A hand tool is swung round plastic pipe and parts it with this wheel, which is pressed in a little deeper on each orbit.

- It turns on a fixed 5.96 mm pin, between pads 8.1 mm apart.
- The holder's nose ends 6.5 mm ahead of the pin's axis. Walls up to 12 mm must be cut through before the nose touches the pipe.
- Behind the axis, the holder's slot is 8.4 mm wide and ends at 23.5 mm.
- Thrust: up to 1.5 kN, in PE, PP and PVC.
- No chips, and a groove that stays in one plane.
- Wet and gritty sites; the user replaces a worn wheel.

Yearly need: 8,000, besides spares.

The radius must exceed 6.5 + 12 = 18.5 mm and stay below 23.5 mm. I take 22 mm, which gives 15.5 mm of reach and 1.5 mm of room in the slot.

A thin disc needs a wide hub to stay upright. The hub is 8 mm wide, with 0.1 mm of play between the pads, and 12 mm in diameter, so it stays just behind the nose. Its bore bears 1,500 / (6 × 8) = 31 MPa. A 1 mm radius joins hub and disc.

The disc is 2.6 mm thick. From 26 mm diameter outward it tapers to the edge at about 16 degrees included, slim enough to wedge plastic apart without chips. A land of 0.1 mm keeps the edge from crumbling in hardening.

The material is bearing steel 100Cr6, turned in one chucking and hardened to 58 HRC. Bore, hub and bevels are then ground, and the wheel is blackened.

CAD program (OpenSCAD, mm):

```openscad
// Cutting wheel.

$fn = 96;

AXLE_HOLE = 6;
WHEEL_D = 44;
HUB_D = 12;
HUB_W = 8;
HUB_R = 1;
DISC_W = 2.6;
BEVEL_D = 26;
EDGE_W = 0.1;

bore = AXLE_HOLE / 2;
hub = HUB_W / 2;
disc = DISC_W / 2;

// Round the corners where the hub meets the disc
corner = [
    for (i = [0 : $fn / 4])
        let (a = 180 + i * 360 / $fn)
        [HUB_D / 2 + HUB_R + HUB_R * cos(a), disc + HUB_R + HUB_R * sin(a)]
];

side = concat(
    [[bore, hub], [HUB_D / 2, hub]],
    corner,
    [[BEVEL_D / 2, disc], [WHEEL_D / 2, EDGE_W / 2]]
);

module wheel() {
    rotate_extrude()
        polygon(concat(
            [for (p = side) [p[0], -p[1]]],
            [for (i = [len(side) - 1 : -1 : 0]) side[i]]
        ));
}

wheel();
```
